At the free end of a balancing machine's bed, one part must hold the end of the traverse chain and also stop the pedestal from running off. We need 30 a year.

Heights are from the top of the ways, at the bed's middle:

- The bed's end face is solid cast iron from 14.5 to 34.5 mm below. It may be tapped. Above it the chain channel is open.
- The chain's axis is 8.6 mm below. Its M6 tension screw reaches 19.7 mm past the end face and takes a nut 5.2 mm high.
- The pedestal's foot has its underside 6 mm above. It must stop with its end flush with the bed's.
- When the pedestal is wound hard against the stop, it pushes outward with 1.2 kN while the chain pulls inward with the same force.
- Metal dust, 5 to 35 °C.

Chain and stop both act at the bed's end face, so one flat plate can do both jobs. It is laser cut from 8 mm S235, 40 mm wide and 46 mm high, with the holes drilled.

Its top stands 12.9 mm above the ways and catches 6.9 mm of the foot. The chain's screw passes through a 6.6 mm hole; plate and nut use 13.2 of the 19.7 mm that stick out, and the rest is for tensioning.

Two M6 screws, 22 mm apart, sit 25 mm below the ways, near the middle of the 20 mm of solid iron.

The foot pushes about 18 mm above the chain's pull, which makes a couple of 1,200 x 18 = 22 N m. The weakest section runs through the two screw holes, where 26.8 mm of width is left: 22,000 x 6 / (26.8 x 8²) = 77 MPa. That is a third of the yield of S235.

The model, in CadQuery:

```python
"""Chain end plate.

The origin lies on the chain's axis at the bed's end face, 8.6 mm below the ways; y points up and z outward.
The heights BED_H, CHANNEL_Z, CHAIN_Z and END_PLATE_Z count from the floor, with the ways at 450.
"""

import cadquery as cq

BOTH = (-1, 1)
CLEAR = {3: 3.4, 4: 4.5, 5: 5.5, 6: 6.6, 8: 9, 10: 11, 12: 13.5, 16: 17.5, 20: 22}  # clearance holes, ISO 273
BED_H = 450
CHANNEL_Z = BED_H - 14.5
CHAIN_PLATE = 11.8
CHAIN_Z = CHANNEL_Z + CHAIN_PLATE / 2
END_PLATE_T, END_PLATE_Y, END_PLATE_Z = 8, 11, 425

plate = (  # its top stops the right pedestal
    cq.Workplane("XY")
    .moveTo(0, -1.5)
    .rect(40, 46)
    .extrude(END_PLATE_T)
    .edges("|Z")
    .fillet(3)
    .faces(">Z")
    .workplane(origin=(0, 0, 0))
    .pushPoints([(0, 0), *[(s * END_PLATE_Y, END_PLATE_Z - CHAIN_Z) for s in BOTH]])
    .hole(CLEAR[6])
)

result = plate
```
